The antenna socket of a vehicle radio is screwed to a cast rear wall, and spray must not get in behind it. Design the seal between them. All sizes are from the socket's centre. The socket's flange is 33 mm wide and 18 mm high. Its two screws, 11.5 mm to either side, go into round pads 6.1 mm across that stand 1.6 mm proud of the wall, and the flange is tightened hard onto them. The hole in the wall is nearly round, 11.4 mm across at the face, and the socket's 10 mm body passes through it. The wall is flat to 9.5 mm below the centre and more than 20 mm to each side. It sees -30 °C in winter and a warm body in summer. Every radio has one, 10,000 a year.

The pads fix the gap at 1.6, so the thickness sets the squeeze: a 2 mm sheet is pressed by 0.4, or 20%. That is enough to seal, and the screws can't crush it further. EPDM stays elastic in the cold and bears weather.

Being flat, it is cut from sheet on a steel-rule die. The outline is 35 x 18 with 3 mm corners. It is 1 longer than the flange at each end, because at 33 only 1.8 of rubber would remain outside the pad holes, which tears easily in handling. Now it is 2.8.

Those holes are 6.4 across. They slip over the pads and hold the seal in place while the socket goes on. The middle opening is 11 across, which clears the socket's body by 0.5 all round and leaves 2.8 of rubber up to each pad hole.

The model, in FreeCAD:

```python
"""Antenna seal."""

import FreeCAD as App
import Part
from FreeCAD import Vector

GASKET = 2
PAD_HOLE = 6.4
ANTENNA_SCREW = 11.5
ANTENNA_HOLE = 11


def rounded_plate(length, width, radius):
    plate = Part.makeBox(length, width, GASKET, Vector(-length / 2, -width / 2, 0))
    vertical = [e for e in plate.Edges if e.BoundBox.ZLength > GASKET / 2]
    return plate.makeFillet(radius, vertical)


seal = rounded_plate(35, 18, 3)
antenna_hole = rounded_plate(ANTENNA_HOLE, ANTENNA_HOLE, 5.4)
pad_holes = [
    Part.makeCylinder(PAD_HOLE / 2, GASKET, Vector(x, 0, 0))
    for x in (-ANTENNA_SCREW, ANTENNA_SCREW)
]

result = seal.cut([antenna_hole] + pad_holes)
Part.show(result)
```
